People focus our small webcam by turning its lens, but the bare barrel is too thin to grip. Design a ring for the barrel; we need one a year.

Distances are along the lens, from the webcam's front face.

- The barrel is 7.94 mm across and ends 8.0 mm in front of the face.
- It screws in and out on a 0.5 mm pitch. From the normal setting it may go 0.17 mm further in, and the ring must not touch the face then.
- A rubber ring inside gives a light drag.

Two fingertips should turn it in small steps without slipping. The ring should also keep the front glass off the table if the head is laid on its nose. It must stay firmly on the barrel and must not feel sharp.

More diameter gives finer control, so the ring is 17.4 mm across, over twice the barrel. Fingertips need ridges along the axis: 56 straight ribs at about 0.94 mm spacing.

It starts 0.2 mm in front of the face, which leaves 0.03 mm at the innermost setting, and is 9.3 mm long. It ends 1.5 mm beyond the barrel and so guards the glass inside. The 8 mm bore leaves a thin gap for glue along 7.8 mm of barrel.

Aluminium 6061-T6 turns cleanly and keeps crisp ribs under fingers. One ring is a short lathe job. A fine gear hob of module 0.3 then cuts the ribs, deeper and more even than a pressed knurl. The 2.4 mm neck at the back is 15.6 mm across, below the ribs' 16.05 mm root, so the hob runs out over it. A 0.8 mm bevel at the front and tumbling take off the sharp edges.

The part in FreeCAD (millimetres):

```python
"""Lens ring. With a straight knurl for the fingers.

z = 0 is the ring's back, 0.2 mm in front of the webcam's face; +z points away from the webcam.
"""

import math

import FreeCAD as App
import Part
from FreeCAD import Vector

BACKLASH = 0.14
LENS_D = 8
LENS_Y = (19.2, 28.5)  # the ring's back and front, from the middle of the webcam's swivel; the front face lies at 19
KNURL, RING_NECK, RING_EDGE = (56, 0.3), (15.6, 2.4), 0.8  # the focus ring's ribs and their module; its plain neck; its bevel
LENS_RING_D = (KNURL[0] + 2) * KNURL[1]


def polar(radius, degrees):
    return Vector(radius * math.cos(math.radians(degrees)), radius * math.sin(math.radians(degrees)), 0)


def turned(profile):
    """A profile of (radius, height) revolved about the z axis."""
    points = [Vector(r, 0, z) for r, z in profile]
    section = Part.Face(Part.makePolygon(points + points[:1]))
    return section.revolve(Vector(0, 0, 0), Vector(0, 0, 1), 360)


def teeth(gear, height):
    """Involute teeth, 20 degrees, the first on +x."""
    count, module = gear
    pitch, angle = count * module / 2, math.radians(20)
    base, tip, root = pitch * math.cos(angle), pitch + module, pitch - 1.25 * module

    def half(r):
        roll = math.acos(min(base / r, 1))
        return math.degrees((math.pi / 2 - BACKLASH) / count + math.tan(angle) - angle - math.tan(roll) + roll)

    start = max(base, root + 0.1)
    flank = [(r, half(r)) for r in (start, (start + tip) / 2, tip)]
    waist = flank[0][1]
    edges = []
    for turn in (360 * k / count for k in range(count)):
        rise, fall = ([polar(r, turn + side * a) for r, a in [(root, waist), *flank]] for side in (-1, 1))
        edges += [
            Part.LineSegment(rise[0], rise[1]).toShape(),
            Part.Arc(rise[1], rise[2], rise[3]).toShape(),
            Part.LineSegment(rise[3], fall[3]).toShape(),
            Part.Arc(fall[3], fall[2], fall[1]).toShape(),
            Part.LineSegment(fall[1], fall[0]).toShape(),
            Part.LineSegment(fall[0], polar(root, turn + 360 / count - waist)).toShape(),
        ]
    return Part.Face(Part.Wire(edges)).extrude(Vector(0, 0, height))


def lens_ring_profile(proud=0):
    """(radius, height) of the turned blank, from the back."""
    r, long, (neck, shoulder) = LENS_RING_D / 2, LENS_Y[1] - LENS_Y[0], RING_NECK
    return [(neck / 2, 0), (neck / 2, shoulder), (r + proud, shoulder), (r + proud, long - RING_EDGE - proud), (r - RING_EDGE, long)]


long = LENS_Y[1] - LENS_Y[0]
blank = turned([(LENS_D / 2, 0), *lens_ring_profile(0.5), (LENS_D / 2, long)])

result = teeth(KNURL, long).common(blank)
Part.show(result)
```
